At the idle end of a conveyor roller, this part joins the turning tube to its bearing. Depths run from the side frame's face into the roller.

- Tube: 50 mm outside, bore 47 ± 0.15, starting at depth 10. Its last 3 mm is rolled inward by 1 mm in radius after assembly.
- Bearing: 32 mm outside, from depth 15 to 24. The outer ring turns with this part and must stay tight but not be crushed.
- A standing 15 mm shaft runs through the middle.
- A standing dust cap, 31.5 mm across, reaches in to depth 14.5.
- A hairpin of 0.6 mm wire must touch both the bearing's ring, from depth 20, and the tube's bore. Its outer leg ends at depth 20 in a hook that points 2.4 mm inward.
- Keep 3 mm off the frame, and stay within 50 mm diameter.
- Load 270 N across the axis; 5 to 40 °C, dusty.
- 18,000 a year.

The hard part is gripping the tube without squeezing the bearing. The spigot is 28 mm long, but over the bearing it measures only 46.4, clear of the bore. It grips at 47.25 along 8 mm behind the bearing. At the other side the rolled rim rests in a neck, so the load is held on both sides of the bearing.

Acetal hardly swells in damp air, so the 31.85 mm seat stays tight on the 32 mm ring. I mould it as two rings joined by ten ribs, which keeps the walls thin and even. A straight pin forms the seat, and two slides form the spigot, whose neck would lock in a plain mould.

A 4 mm flange stops the tube and stays 6 mm off the frame. Behind the bearing a 2 mm shield leaves 0.6 mm round the shaft. The wire lies in 1 mm slots, and a small window catches its hook.

The model, in FreeCAD:

```python
"""Housing. z is 0 at the side frame's face and negative into the roller, so depth 10 is z = -10."""

import math
import FreeCAD as App
import Part
from FreeCAD import Vector

TUBE_D = 50
TUBE_WALL = 1.5
TUBE_BORE = TUBE_D - 2 * TUBE_WALL
SWAGE_L = 3
SWAGE_IN = 1
LEFT_GAP = 10  # from web to tube
SHAFT_D = 15
HOUSING_Z = -6
BEARING_D = 32
BEARING_W = 9
BEARING_Z = -24  # the shoulder under the outer ring
BEARING_TOP = BEARING_Z + BEARING_W
HOUSING_SEAT_D = BEARING_D - 0.15  # the tube closes it a little more
POCKET_D, SEAT_L, SHOULDER_D = 32.6, 7.5, 28
FLOOR_Z, FLOOR_HOLE = BEARING_Z - 1, SHAFT_D + 1.2  # rear shield round the shaft
SKIN, RIB, RIBS, DRAFT = 2, 1.2, 10, 1
HUB_D, HUB_BORE, ROOT_R = 36.5, 33, 0.7
SPIGOT_D, SPIGOT_L, SPIGOT_LEAD = TUBE_BORE + 0.25, 28, 2
RELIEF_D, RELIEF_Z = TUBE_BORE - 0.6, BEARING_Z - 4  # the housing clears the tube over its bearing and grips behind it
HOUSING_END = -LEFT_GAP - SPIGOT_L
RIM_R = 1.5
WIRE_D = 0.6
WIRE_SLOT = 1
WIRE_OUT = (TUBE_BORE - WIRE_D) / 2
WIRE_TOP = BEARING_Z + 4
LEAN = math.tan(math.radians(DRAFT))

ORIGIN, AXIS_Z = Vector(0, 0, 0), Vector(0, 0, 1)


def turned(*points):
    """A solid of revolution about z from (radius, z) corners."""
    corners = [Vector(r, 0, z) for r, z in points]
    profile = Part.Face(Part.makePolygon(corners + corners[:1]))
    return profile.revolve(ORIGIN, AXIS_Z, 360)


def circles_at(shape, z):
    """The circular edges of a turned shape at height z."""
    return [e for e in shape.Edges if isinstance(e.Curve, Part.Circle) and abs(e.CenterOfMass.z - z) < 1e-4]


def ribs(end, end_w, top, top_w, count=RIBS, start=180 / RIBS):
    """Drafted radial walls from the axis to the tube, end_w thick at z = end and top_w at z = top."""
    corners = [Vector(0, -end_w / 2, end), Vector(0, end_w / 2, end), Vector(0, top_w / 2, top), Vector(0, -top_w / 2, top)]
    wall = Part.Face(Part.makePolygon(corners + corners[:1])).extrude(Vector(TUBE_D / 2, 0, 0))
    return [wall.rotated(ORIGIN, AXIS_Z, start + i * 360 / count) for i in range(count)]


def bearing_pocket(face, seat_d, end):
    """From face to end: mouth, lead-in, plain seat, shoulder, rear shield and the hub's bore."""
    r, seat, under = POCKET_D / 2, seat_d / 2, FLOOR_Z - SKIN
    return turned(
        (0, face), (r + (face - BEARING_TOP) * LEAN, face), (r, BEARING_TOP), (seat, BEARING_Z + SEAT_L), (seat, BEARING_Z), (SHOULDER_D / 2, BEARING_Z),
        (SHOULDER_D / 2 - 0.3, FLOOR_Z), (FLOOR_HOLE / 2, FLOOR_Z), (FLOOR_HOLE / 2 + 0.3, under),
        (HUB_BORE / 2, under), (HUB_BORE / 2 + (under - end) * LEAN / 2, end), (0, end))


def spigot(top, relieved=False):
    """A plug with a neck for the tube's rolled rim, a plain land that presses in the tube, and a lead-in."""
    r, neck, relief, end = SPIGOT_D / 2, TUBE_BORE / 2 - SWAGE_IN, RELIEF_D / 2, top - SPIGOT_L
    first = relief if relieved else r
    land = [(relief, RELIEF_Z + 1), (r, RELIEF_Z)] if relieved else []
    return turned((0, top), (neck, top), (first, top - (first - neck) * SWAGE_L / SWAGE_IN), *land, (r, end + SPIGOT_LEAD), (relief, end), (0, end))


def coring(top, end):
    """The pockets between hub, spigot and ribs."""
    inner, outer, lean = HUB_D / 2, SPIGOT_D / 2 - SKIN, (top - end) * LEAN
    ring = turned((inner, end), (outer, end), (outer - lean, top), (inner + lean, top))
    ring = ring.makeFillet(ROOT_R, circles_at(ring, top))
    # turn the ring's seam into a rib, so that it splits no pocket
    ring = ring.rotated(ORIGIN, AXIS_Z, 180 / RIBS)
    return ring.cut(ribs(end, RIB, top, RIB + lean))


def housing_flange():
    r = TUBE_D / 2
    flange = turned((0, HOUSING_Z), (r - 0.2, HOUSING_Z), (r, -LEFT_GAP), (0, -LEFT_GAP))
    return flange.makeFillet(RIM_R, circles_at(flange, HOUSING_Z))


def wire_slots():
    """For the antistatic spring: a slot up to the bearing, and a groove along the spigot with a window for the hook."""
    top = WIRE_TOP + WIRE_SLOT / 2
    length = top - HOUSING_END
    sections = []
    for z, grow in ((top, 0), (HOUSING_END, length * math.tan(math.radians(DRAFT / 2)))):
        x0, x1 = BEARING_D / 2 - WIRE_SLOT - grow, BEARING_D / 2 + WIRE_SLOT + grow
        y = WIRE_SLOT / 2 + grow
        sections.append(Part.makePolygon([Vector(x0, -y, z), Vector(x1, -y, z), Vector(x1, y, z), Vector(x0, y, z), Vector(x0, -y, z)]))
    inner = Part.makeLoft(sections, True, True)

    groove = Part.makeBox(SKIN, WIRE_SLOT, length, Vector(WIRE_OUT - WIRE_SLOT / 2, -WIRE_SLOT / 2, HOUSING_END))
    window_h = WIRE_SLOT + WIRE_D / 2
    window = Part.makeBox(SKIN, WIRE_SLOT, window_h, Vector(WIRE_OUT - SKIN, -WIRE_SLOT / 2, top - window_h))
    outer = groove.fuse(window).removeSplitter()
    return inner, outer


housing = housing_flange().fuse(spigot(-LEFT_GAP, relieved=True)).removeSplitter()
housing = housing.cut(bearing_pocket(HOUSING_Z, HOUSING_SEAT_D, HOUSING_END))
housing = housing.cut(coring(HOUSING_Z - SKIN, HOUSING_END))
for slot in wire_slots():
    housing = housing.cut(slot)

result = housing.removeSplitter()
Part.show(result)
```
